On a cornet, this short pipe carries the air out of the first valve and turns it towards the bell.

- Datum: the valve's axis, with x outward along the port and y to the left, seen from above.
- The casing is 19.5 mm outside with a 16.9 mm bore, honed after this pipe is joined. Nothing may stand into that bore.
- The port is a 12.75 mm hole along x, centred at y = -1.5 mm.
- The bell's ferrule has a 12.8 mm bore and takes 3 mm of pipe. The pipe must end at x = 19.2, y = 1.8 mm, pointing 26.5° to the left.
- The airway is 11.7 mm and should stay round.
- It sees damp breath inside and sweat outside. Braces elsewhere hold the bell.
- Our bender takes parallel tube down to about one and a half diameters of centre-line radius.
- 1,000 a year.

The turn is small but has to happen within 20 mm of the valve's axis, so the bend takes most of the length. I use drawn cartridge brass tube, 12.7 mm outside with a 0.5 mm wall, which gives the 11.7 mm airway and fits both the port and the ferrule.

The centre line bends 26.5° at 19 mm radius, one and a half diameters. The outer wall stretches by 6.35 / 19 = 33 per cent, which annealed brass allows. The bend's line starts 8 mm from the valve's axis, just short of the casing's wall, and leaves 3 mm straight for the ferrule.

The valve end is hollowed to a 17.25 mm cylinder. That keeps its edge 0.17 mm back from the 16.9 mm bore, so the hone doesn't touch it. Silver plate protects the outside.

CAD program (OpenSCAD, mm):

```openscad
// Tail knuckle.

$fn = 96;

TUBE_D = 12.7;
WALL = 0.5;
BEND_R = 19;  // the tightest bend of this tube
LAP = 3;
NEAR_Y = -1.5;
COPE_D = 17.25;
KNUCKLE_TIP = 3.5;
TAIL_HEADING = -24;
TAIL_LEG = 8;
BELL_SPLAY = 2.5;
TAIL_BEND = BELL_SPLAY - TAIL_HEADING;
FOOT_L = 20;
EPS = 0.01;

// Solid rod along the tail line, longer by extra at both ends
module tail_rod(d, extra = 0) {
    translate([KNUCKLE_TIP - extra, NEAR_Y, 0])
        rotate([0, 90, 0])
            cylinder(d = d, h = TAIL_LEG - KNUCKLE_TIP + extra + EPS);

    translate([TAIL_LEG, NEAR_Y + BEND_R, 0]) {
        rotate([0, 0, -90])
            rotate_extrude(angle = TAIL_BEND, $fn = 360)
                translate([BEND_R, 0])
                    circle(d = d, $fn = 96);

        rotate([0, 0, TAIL_BEND])
            translate([-EPS, -BEND_R, 0])
                rotate([0, 90, 0])
                    cylinder(d = d, h = LAP + extra + EPS);
    }
}

module tube() {
    difference() {
        tail_rod(TUBE_D);
        tail_rod(TUBE_D - 2 * WALL, extra = 1);
    }
}

module seat() {
    cylinder(d = COPE_D, h = 2 * FOOT_L, center = true, $fn = 192);
}

difference() {
    tube();
    seat();
}
```
